- Needed: a guard that keeps fingers and clothes out of a powered knee joint, from straight to 120 degrees of bend. 200 a year.
- Datum: knee pivot and the joint's mid-plane; x forward, y up along the drive. Angles count from x, negative downward.
- Two fixed housing plates lie 14 to 18 mm either side of the mid-plane. Their lower edge runs from a 24 mm radius round the pivot to a 9 mm radius round (62, 15). Each has a 3.4 mm hole at (74, 18). Between them a solid wall ends at y 23.
- A curved shield turns with the shank inside the guard: radius 60.5 mm, 25.2 mm wide. The part of it that stands between about −62 and −100 degrees at full bend is only 15 mm wide, and runs between the rods.
- Two drive rods, with outer faces 13.2 mm from the mid-plane, swing down with a crank of 48 mm. At full bend its eye, 10.5 mm in radius, stands at −85 degrees.
- The shank is 30 mm wide from radius 62 outward. With the leg straight it points to −84 degrees, and it swings backward from there.
- Knocks and disinfectant wipes; no working load.

The guard is a thin, curved box with two cheeks and a rim, so I sinter it in PA12 and need no mould.

The rim has an inner radius of 61.5 mm, which leaves 1 mm round the turning shield. The cheeks' inner faces stand 13.8 mm from the mid-plane: 0.6 mm clear of the rods and 1.2 mm clear of the shield. Cheeks are 1.8 mm thick and the rim 2 mm.

The straight shank's front edge lies at about −70 degrees, so the rim stops at −66. The cheeks must go further. At full bend the crank's eye reaches to about −98 degrees, and they end at −99. Beyond the rim they are trimmed to radius 60, inside the shank's 62.

At full bend only the shield's 15 mm strip fills the front from −66 to −99 degrees. Plain cheeks would leave a slot 6.3 mm wide and 35 mm long open along each of them, 3.5 mm above the moving rods; ISO 13857 asks for 20 mm behind such a slot. So each cheek has a lip there, from radius 57.5 to 60 and inward to 8.5 mm from the mid-plane. That leaves a gap of 1 mm beside the strip, too narrow for a finger, and 1 mm round the rods, which reach to radius 56.5.

The shield at its full width would strike the lips. I ask its designer to make it only 15 mm wide outside radius 56.5, with its rim thickened inward to radius 54 so that it still joins its sides. The guard fits only with that shield.

Their upper edge follows the housing plates with a 0.3 mm gap up to about x 53, then runs level and leaves a wedge under 6 mm high. A solid lug, 27.6 mm wide, fills the space between the plates, and a 2.3 mm hole through it takes a tapping screw from either side. The space is 28 mm wide, and sintering can leave the lug 0.3 mm too wide: at a full 28 mm it might not go in, while at 27.6 mm it still has 0.1 mm to spare.

CAD program (build123d, mm):

```python
"""Knee guard. Closes the housing round the crank; its cheeks lap the shield, and cover the rods at full flexion."""

import math
from build123d import *

KNEE_LEAN = 6
HIP_RANGE = (-20, 135)
FRONT = 90
CORE, SIDE = 14, 18  # half widths, inside and outside the housing
TAIL = 23
TOP = 209
CRANK_R = 48
HIP_CRANK = 30
NOSE_R = 24  # the housing round the pivot
HIP_OVERRUN = 3
CASE_R = 62
GUARD_SCREW = (74, 18)
GUARD_R = 63.5
SHIELD_R = 60.5
GUARD_RIM_END, GUARD_CHEEK_END = -66, -99  # the angles at which the guard's rim and its cheeks end
LIP_R, LIP_Z = 57.5, 8.5  # the cheeks' lips: inner radius, and distance from the mid-plane
SLEEVE_TOP = 205
CUT = Mode.SUBTRACT
Z = Vector(0, 0, 1)


def turned(point, angle):
    """A point turned about the origin; a radius after it stays."""
    v = Vector(*point[:2]).rotate(Axis.Z, angle)
    return (v.X, v.Y, *point[2:])


def facing(at, way):
    """A place whose z points along way."""
    return Plane(at, z_dir=way).location


def corner(before, point, after):
    """Start, middle and end of the arc that rounds a corner, and the angle it turns through."""
    a, p, b = (Vector(*q[:2]) for q in (before, point, after))
    r, u, v = point[2] if len(point) > 2 else 0, (p - a).normalized(), (b - p).normalized()
    turn = math.atan2(u.cross(v).Z, u.dot(v))
    back = r * math.tan(abs(turn) / 2)
    return p - u * back, p + (v - u).normalized() * (r / math.cos(turn / 2) - r) if back > 1e-6 else None, p + v * back, turn


def closed(arcs):
    edges = []
    for (start, middle, end), following in zip(arcs, arcs[1:] + arcs[:1]):
        if middle is not None:
            edges.append(Edge.make_three_point_arc(start, middle, end))
        if (following[0] - end).length > 1e-6:
            edges.append(Edge.make_line(end, following[0]))
    return Face(Wire(edges))


def outline(points):
    """A face through corners (x, y) or (x, y, radius)."""
    return closed([corner(points[k - 1], p, points[(k + 1) % len(points)])[:3] for k, p in enumerate(points)])


def belt(circles):
    """A face inside a belt laid anticlockwise round circles (x, y, radius); a negative radius is a hollow."""
    ways = [math.atan2(b[1] - a[1], b[0] - a[0]) - math.acos(round((a[2] - b[2]) / math.dist(a[:2], b[:2]), 12)) for a, b in zip(circles, circles[1:] + circles[:1])]
    arcs = []
    for k, (x, y, r) in enumerate(circles):
        sweep_angle = (ways[k] - ways[k - 1]) % math.tau - math.tau * (r < 0)
        a, m, b = (Vector(x + r * math.cos(ways[k - 1] + f * sweep_angle), y + r * math.sin(ways[k - 1] + f * sweep_angle)) for f in (0, 0.5, 1))
        arcs.append((a, m if r else None, b))
    return closed(arcs)


def disc(d, x=0, y=0):
    return Face(Wire.make_circle(d / 2, Plane((x, y, 0))))


def sector(radius, start, end):
    """A slice of a disc between two angles."""
    return closed([(Vector(), None, Vector()), tuple(Vector(*turned((radius, 0), angle)) for angle in (start, (start + end) / 2, end))])


def slab(face, low, high, mode=Mode.ADD, plane=Plane.XY):
    """Extrudes a sketch between two heights over a plane."""
    extrude(plane.offset(min(low, high)).location * face, abs(high - low), dir=plane.z_dir, mode=mode)


def sink(places, profile):
    """Cuts a hole with a profile of (radius, depth) at each place."""
    tool = Solid.revolve(Plane.XZ.location * outline([(0, 0), *((r, -depth) for r, depth in profile)]), 360, Axis.Z)
    with Locations(*places):
        add(tool, mode=CUT)


def on(spots, z, way=1):
    """Places on a face at height z that looks up (1) or down (-1)."""
    return [facing((x, y, z), Z * way) for x, y in spots]


def drilled(places, d, depth):
    sink(places, [(d / 2, 0), (d / 2, depth), (0, depth)])


def in_knee(*point):
    """A point of the thigh, in the knee drive's coordinates."""
    return turned(point, KNEE_LEAN)


def hip_case(inset=0):
    """The circles round the pivot and round the whole way of the hip crank's eye."""
    return [(0, 0, NOSE_R - inset), turned((CRANK_R, 0, CASE_R - CRANK_R - inset), HIP_CRANK - HIP_RANGE[1] - HIP_OVERRUN), (0, 0, CASE_R - inset)]


def housing_outline(joint):
    front = [(82, 31, 8), (FRONT - 2, TOP - 2, 2)]
    if joint == "knee":
        return belt([(0, 0, NOSE_R), (62, 15, 9), *front, (14, TOP - 6, 6), in_knee(12, SLEEVE_TOP - 6, 6), in_knee(-24, 52, -30)])
    return belt([*hip_case(), *front, (30, TOP - 8, 8), (32, 92, 40)])


cheek = outline([*(turned((r, 0), GUARD_CHEEK_END) for r in (27, 99)), (99, 0), (27, 0)]) & disc(2 * GUARD_R)
lug = outline([(61.6, -9), (63.5, -3), (68, 8.5), (84.5, TAIL - 0.1), (69.5, TAIL - 0.1), (65, 10), (61.2, -1)])
lip = sector(SHIELD_R - 0.5, GUARD_CHEEK_END, GUARD_RIM_END) - disc(2 * LIP_R)
with BuildPart() as shell:
    slab(cheek - Face(housing_outline("knee").outer_wire().offset_2d(0.3)), -CORE - 1.6, CORE + 1.6)
    slab(disc(2 * GUARD_R - 4), 0.2 - CORE, CORE - 0.2, CUT)
    slab(sector(99, -180, GUARD_RIM_END) - disc(2 * SHIELD_R - 1), -SIDE, SIDE, CUT)  # the shank's way
    for side in (1, -1):
        slab(lip, side * LIP_Z, side * CORE)  # keeps fingers from the rods at full flexion
    slab(lug, 0.2 - CORE, CORE - 0.2)  # room for sintering's error between the plates
    drilled(on([GUARD_SCREW], CORE), 2.3, 2 * CORE)

result = shell.part
```
